We need the eye by which a vacuum lifter hangs when it carries slabs flat. The pull is 2650 N, straight away from the base plate, and it must bear twice that.

Datum: centre of the base plate's inner face.
- The base plate is 5 mm steel with two locating slots, each 8.6 mm square, 84 mm apart.
- Centred between them lies a steel stiffener, 5 mm thick and 58 mm wide, widening to 59.4 mm at one face of the eye, with a 4 mm weld bead round it.
- The cover's outer face is 160 mm from the datum. Its opening there is 102 x 12 mm.
- Hooks are DIN 15401 up to size 1. They need a clear opening of at least 50 x 75 mm, all of it outside the cover.
- The hook's seat may be 290 mm from the datum at most.

Site use, outdoors and in vans. 150 a year.

A flat plate does the whole job, so the eye is laser-cut from 8 mm S355, deburred, welded to the frame and coated with it. At 100 mm wide it passes the cover's opening with 1 mm to spare at each end and 2 mm on each face.

The hook slot is 52 x 90 mm. It starts 2 mm above the cover and puts the hook's seat at 252 mm, well inside the limit. That leaves 24 mm of steel at each side and over the top. At twice the load the side strips see 5300 / (2 x 24 x 8) = 14 MPa in plain tension. The strip over the top bends, and is the weakest place: taken as a straight beam across the 76 mm between the middles of the side strips, it sees (5300 x 76 / 4) / (8 x 24 x 24 / 6) = 131 MPa, against a yield of 355 MPa. The round end has no corner to catch on.

At the foot, two tabs 8 mm wide locate the eye for welding. They are 4 mm long, so they stay inside the 5 mm plate. Between them a notch 70 mm wide and 5 mm deep straddles the stiffener. It leaves 5 to 6 mm at each side for the bead, and the eye can be welded to both plates.

The part in CadQuery (millimetres):

```python
"""Top eye. x points away from the base plate, whose inner face is at x = 0; the brief's datum is at (0, 0, 4), in the middle of the eye's thickness."""

import cadquery as cq

SIDES = (-1, 1)
EYE_T, EYE_W, EYE_SLOT = 8, 100, 52  # the slots take a DIN 15401 hook up to size 1
TOP_EYE_L, TOP_SLOT_L = 276, 90
TAB_Y = 42
TAB_W = 8
TAB_L = 4
WELD_LEG = 4  # MAG fillets
DOUBLER_T = 5
DOUBLER_R = 29

centre = TOP_EYE_L - EYE_W / 2
eye = (
    cq.Workplane("XY")
    .moveTo(0, -EYE_W / 2)
    .lineTo(centre, -EYE_W / 2)
    .threePointArc((TOP_EYE_L, 0), (centre, EYE_W / 2))
    .lineTo(0, EYE_W / 2)
    .close()
    .extrude(EYE_T)
    .pushPoints([(-TAB_L / 2, s * TAB_Y) for s in SIDES])
    .rect(TAB_L, TAB_W)
    .extrude(EYE_T)
    .pushPoints([(0, 0)])
    .rect(2 * DOUBLER_T, 2 * (DOUBLER_R + WELD_LEG + 2))  # it straddles the doubler
    .cutBlind(EYE_T)
    .pushPoints([(centre - (TOP_SLOT_L - EYE_SLOT) / 2, 0)])
    .slot2D(TOP_SLOT_L, EYE_SLOT)
    .cutBlind(EYE_T)
)

result = eye
```
